A linear carriage travels without its rail, and this throwaway piece sits in the channel until the fitter butts it against the rail's end and the rail pushes it out. Measured from an axis 7.9 mm above the carriage's underside, four rows of 3.175 mm balls lie 7.4 mm out and 2.5 mm above and below, and must stay unloaded. At each end a rubber lip, shaped to the rail's outline and grooves, leaves an opening 14.6 mm wide at the axis, with ridges that reach in to about 1.8 mm from each row's centre, and the lips' outer edges are 61 mm apart; the piece must not slide out by itself, yet has to go in by hand without catching on balls or lips. It lives in grease and is made 300,000 times a year.

It carries nothing and gets thrown away, so I mould it in polypropylene with as little plastic as will do the job.

The lips can do the holding. Their ridges press about 0.15 mm into the piece's own grooves, which should give enough friction to keep it in and little enough to push through. Four grooves of 1.635 mm radius run along it and clear the balls by 0.05 mm, so they stay in line without load.

It is 63.5 mm long and stands out 1.25 mm past the lip at each end, so the rail meets the insert before the rubber. Over the last 3 mm both ends taper to 9.2 x 4.2 mm to find their way between balls and lips.

The section is only 5 mm high. Open troughs above and below leave a web of 1.4 mm, which saves plastic. Where the web runs into the sides, though, the section is still nearly 4 mm thick; that sets the cooling time, which will be several times what the web alone would need. The mould parts on the middle of that web.

The model, in FreeCAD:

```python
"""Transport insert, drawn with x across the rail, y upward from the carriage's underside and z along the rail from the insert's middle.

The axis between the ball rows lies at y = ROW_MID.
"""

import FreeCAD as App
import Part
from FreeCAD import Vector
from math import cos, radians, sin

RAIL_W = 15
BALL_D, GROOVE_R, CONTACT_ANGLE = 3.175, 1.635, 45  # balls a few microns oversize give the preload; they are drawn nominal
ROW_X, ROW_Y, ROW_MID = 7.4, 2.5, 7.9  # the loaded rows lie ROW_Y above and below ROW_MID
INSERT_L, INSERT_WEB, NOSE_L, NOSE_W, NOSE_H = 63.5, 1.4, 3, 9.2, 4.2
INSERT_PLAY = 0.05  # its grooves clear the balls by this; the end seals' lips hold it
TROUGH_FLOOR, TROUGH_MOUTH, TROUGH_R = 5.8, 8.2, 1
GROOVE_SHIFT = GROOVE_R - BALL_D / 2  # the centre of a groove that touches the ball lies this far from the ball's, along the contact line; the insert's lie INSERT_PLAY further in
SIDES = [App.Placement(Vector(0, ROW_MID, 0), App.Rotation(Vector(0, 0, 1), angle)) for angle in (0, 180)]


def rows(shift=0):
    """Centres of the four loaded rows, moved outward along their contact lines."""
    x, y = ROW_X + shift * cos(radians(CONTACT_ANGLE)), ROW_Y + shift * sin(radians(CONTACT_ANGLE))
    return [(sx * x, ROW_MID + sy * y) for sx in (1, -1) for sy in (1, -1)]


def symmetric(half):
    """A closed outline from the corners of its right half, which run upward."""
    return [*half, *[(-x, y) for x, y in reversed(half)]]


def outline(points, z):
    """A closed wire through the points, at z along the rail."""
    corners = [Vector(x, y, z) for x, y in points]
    return Part.makePolygon(corners + corners[:1])


end = INSERT_L / 2
body = Part.makeBox(2 * ROW_X, 2 * ROW_Y, INSERT_L, Vector(-ROW_X, ROW_MID - ROW_Y, -end))

for x, y in rows(GROOVE_SHIFT - INSERT_PLAY):
    groove = Part.makeCylinder(GROOVE_R, INSERT_L)
    # The cylinder's seam faces outward, clear of the body
    groove.Placement = App.Placement(Vector(x, y, -end), App.Rotation(Vector(0, 0, 1), 0 if x > 0 else 180))
    body = body.cut(groove)

trough_outline = symmetric([(TROUGH_FLOOR / 2, INSERT_WEB / 2), (TROUGH_MOUTH / 2, ROW_Y)])
trough = Part.Face(outline(trough_outline, -end)).extrude(Vector(0, 0, INSERT_L))
for side in SIDES:
    body = body.cut(trough.transformed(side.toMatrix()))

# The long edges at the corners of the trough floors
floor_edges = [e for e in body.Edges if e.CenterOfMass.distanceToPoint(Vector(0, ROW_MID, 0)) < TROUGH_MOUTH / 2]
body = body.makeFillet(TROUGH_R, floor_edges)

# Both noses taper, to find their way between the balls
nose, full = (NOSE_W, NOSE_H), (RAIL_W, 2 * ROW_Y)
sections = []
for z, (w, h) in ((-end, nose), (NOSE_L - end, full), (end - NOSE_L, full), (end, nose)):
    sections.append(outline(symmetric([(w / 2, ROW_MID - h / 2), (w / 2, ROW_MID + h / 2)]), z))
body = body.common(Part.makeLoft(sections, True, True))

result = body
Part.show(result)
```
